- A hinged front guard for a flail mower's head. Growth pushes it up, and it falls shut to hold back stones thrown at up to 50 m/s.
- Datum: the hinge axis, at the machine's centre plane.
- Two weld-on hinge barrels, 16 mm in diameter and 80 mm long, centred 460 mm to each side. The inner 40 mm of each is welded to the guard and turns with it; the outer 40 mm is welded to the head's front beam, whose face lies 8 mm behind the axis.
- Two stop plates, 16 x 24 x 6.35 mm, are welded to the guard's back, 370 mm to each side and 7 to 13 mm below the axis. They meet the front beam and hold the guard at 0°.
- It carries a 9.5 mm rod, 71 mm ahead of the axis and 11 mm below it, held by an M6 bolt at each end. Eleven hanging steel plates swing on the rod and take up 1,100 mm. Their eyes are 14.3 mm across and must be shielded in front.
- Swing: 0 to about 87°.
- Wet grass, grit, knocks from branches.
- 300 a year.

The guard is long and shallow, and hangs from two points 920 mm apart, so a flat sheet would bend and flutter. I fold 2.66 mm S235 down on all four sides into an open tray, 1,106 mm wide and 86 mm deep from front to back.

The back wall lies 8 mm ahead of the hinge axis, where the barrels touch it and their inner halves can be welded; the outer halves stay free of it. It reaches 22 mm below the axis, so the stop plates have room on it too. The front wall is 34 mm high and reaches below the curtain's eyes, so branches don't catch on them.

The end walls are 44 mm high and each has a 6.6 mm hole for the rod's bolt, with about 18 mm of metal below it. Between them there is room for all eleven plates. One laser-cut blank and four folds make the part, with no tooling of its own.

The model, in build123d:

```python
"""Flap, as it lies shut. x runs to the rear and z up; the hinge axis is at x = -261, z = 333, and the centre plane at y = 0."""

import math
from build123d import *

T15 = 1.52
T2 = 1.9
T27 = 2.66
T3 = 3.04
T5 = 4.76
T6 = 6.35
BEND = {T15: 2, T2: 2, T27: 3, T3: 3.2, T5: 5, T6: 9}  # inside bend radius of each gauge
CLEAR = {3: 3.4, 4: 4.5, 5: 5.5, 6: 6.6, 8: 9, 10: 11, 12: 13.5}  # ISO 273 clearance holes
FLAP_AXIS = (-261, 333)
HINGE_D = 16
FLAP_X, FLAP_Y, FLAP_TOP = (-355, FLAP_AXIS[0] - HINGE_D / 2), 553, 345
CURTAIN = (-332, 322)


def rounded(corners, radii, closed=False):
    """Lines through the corners, with an arc at each that has a radius."""
    spans, edges = [], []
    for i, (p, r) in enumerate(zip(corners, radii)):
        if r:
            a, b = (corners[i - 1] - p).normalized(), (corners[(i + 1) % len(corners)] - p).normalized()
            half = math.radians(a.get_angle(b)) / 2
            spans.append((p + a * (r / math.tan(half)), p + (a + b).normalized() * (r / math.sin(half) - r), p + b * (r / math.tan(half))))
        else:
            spans.append((p, None, p))
    for (start, middle, end), following in zip(spans, spans[1:] + [spans[0] if closed else None]):
        if middle is not None:
            edges.append(Edge.make_three_point_arc(start, middle, end))
        if following and (following[0] - end).length > 1e-6:
            edges.append(Edge.make_line(end, following[0]))
    return Wire(edges)


def outline(*points):
    """A flat face from corners (x, y) or (x, y, radius)."""
    if sum(a[0] * b[1] - a[1] * b[0] for a, b in zip(points, points[1:] + points[:1])) < 0:
        points = points[::-1]
    return Face(rounded([Vector(*p[:2]) for p in points], [p[2] if len(p) > 2 else 0 for p in points], True))


def left_of(a, b):
    return Vector(a[1] - b[1], b[0] - a[0]).normalized()


def mitre(before, corner, after, first, second):
    """Where two sides meet once they are moved to their left by first and second."""
    m, n = left_of(before, corner), left_of(corner, after)
    turn = m.X * n.Y - m.Y * n.X
    return (corner[0] + (first * n.Y - second * m.Y) / turn, corner[1] + (second * m.X - first * n.X) / turn)


def prism(plane, face, depth, both=False, mode=Mode.ADD):
    extrude(plane * face, amount=depth, dir=plane.z_dir, both=both, mode=mode)


def pierce(plane, d, *points, reach=8):
    with Locations(*[plane.location * Pos(*p) for p in points]):
        Cylinder(d / 2, 2 * reach, mode=Mode.SUBTRACT)


def flange(plane, t, a, b, angle, wall, radius=None):
    """Folds a wall up from the edge a-b of the sheet that lies on plane; it grows to the left of a-b. Gives the wall's plane: x along a-b."""
    radius = radius or BEND[t]
    start, end = plane.from_local_coords(a), plane.from_local_coords(b)
    along, up = (end - start).normalized(), plane.z_dir
    axis = Axis(start + up * (radius + t), along)
    edge = Face(Wire.make_polygon([start, end, end + up * t, start + up * t]))
    add(Solid.revolve(edge, angle, axis))
    normal = up * math.cos(math.radians(angle)) + along.cross(up) * math.sin(math.radians(angle))
    turned = Plane(axis.position - normal * (radius + t), along, normal)
    prism(turned, outline(*wall), t)
    return turned


def pan(plane, t, corners, heights):
    """A sheet whose sides are folded up square; corners run anticlockwise round its outside, each side has its height or 0."""
    back, count = BEND[t] + t, len(corners)
    inset = [mitre(corners[i - 1], corners[i], corners[(i + 1) % count], back * bool(heights[i - 1]), back * bool(heights[i])) for i in range(count)]
    prism(plane, outline(*inset), t)
    for i, height in enumerate(heights):
        if height:
            a, b = Vector(*inset[(i + 1) % count]), Vector(*inset[i])
            way, length, rise = (b - a).normalized(), (b - a).length - t, height - back
            wide = []  # beyond the bend each wall reaches on to its neighbour
            for other in ((i + 1) % count, i - 1):
                turn = left_of(corners[other], corners[(other + 1) % count]).get_angle(left_of(corners[i], corners[(i + 1) % count]))
                wide.append(t / 2 + (BEND[t] * math.tan(math.radians(turn / 2)) - 0.3 if heights[other] else 0))
            wall = [(0, 0), (length, 0), (length + wide[1], back), (length + wide[1], rise), (-wide[0], rise), (-wide[0], back)]
            flange(plane, t, a + way * (t / 2), b - way * (t / 2), 90, wall)


with BuildPart() as flap:
    pan(Plane((0, 0, FLAP_TOP), (1, 0, 0), (0, 0, -1)), T27, [(FLAP_X[0], -FLAP_Y), (FLAP_X[1], -FLAP_Y), (FLAP_X[1], FLAP_Y), (FLAP_X[0], FLAP_Y)], [44, 34, 44, 34])
    pierce(Plane.XZ, CLEAR[6], CURTAIN, reach=FLAP_Y + 1)

result = flap.part
```
